A worm shaft in a rotary table leaves its oil bath through a 32 × 45 × 7 lip seal, but there the shaft is only 21.98 mm in diameter; this part gives the seal its running surface and spaces the drive gear from the shaft's shoulder. From that shoulder, whose flat face reaches only to 23 mm diameter, the lip runs at 18 to 19 mm, the gear's face stands at 25 mm and the shaft's keyway begins at 26 mm. The part is slid through the seal already in place, then clamped endwise with the gear by an M6 screw. It turns at up to 2,000 rpm, and oil must not creep along the shaft into the keyway. The yearly need is 50.

At 2,000 rpm the lip rubs at π × 0.032 × 2,000 / 60 = 3.4 m/s, always on the same track, so the surface must be hard. I turn the sleeve from 31CrMoV9 and nitride it, which moves its size little. Turning leaves a fine spiral, which would pump oil past the lip in one of the table's two directions, so the last 0.1 mm of the outside diameter is then plunge-ground off, without feed along the axis, to Ra 0.2 to 0.8 µm.

It is 22 mm in the bore, 32 outside and 25 long, so the gear lands at its place without a separate spacer. An internal groove 6 mm from the shoulder holds an O-ring of 2 mm cord on the shaft; without it, oil could pass under the sleeve to the keyway. On its way there the ring crosses the open keyway, whose edges would shave it if left sharp: they are rounded and smoothed first, and the ring is greased. The groove's floor is 25.2 mm in diameter and leaves a 3.4 mm wall.

The leading end has a 1 mm chamfer outside, to open the lip as the sleeve goes in. Its bore edge stays unchamfered, because the shoulder offers a bearing face only 0.5 mm wide.

The model, in CadQuery:

```python
"""Seal sleeve. Z runs outward along the shaft, whose shoulder stands at z = 193."""

import cadquery as cq

GLAND_DEPTH = 0.8
GLAND_WIDTH = 4 / 3
INPUT_SEAL = (32, 45, 7)
GEAR_BORE = 22
GEAR_SEAT = 193
GEAR_FRONT = 218
SLEEVE_ORING_AT = 199


def inner_gland(shaft, z, cord, depth=GLAND_DEPTH):
    """The groove of an O-ring that seals on a shaft."""
    return (
        cq.Workplane("XY", origin=(0, 0, z - GLAND_WIDTH * cord / 2))
        .circle(shaft / 2 + depth * cord)
        .extrude(GLAND_WIDTH * cord)
    )


# The input seal runs on it, and its O-ring keeps the oil out of the gear's keyway
sleeve = (
    cq.Workplane("XY", origin=(0, 0, GEAR_SEAT))
    .circle(INPUT_SEAL[0] / 2)
    .circle(GEAR_BORE / 2)
    .extrude(GEAR_FRONT - GEAR_SEAT)
    .faces("<Z")
    .edges(cq.selectors.RadiusNthSelector(-1))
    .chamfer(1)
    .cut(inner_gland(GEAR_BORE, SLEEVE_ORING_AT, 2))
)

result = sleeve
```
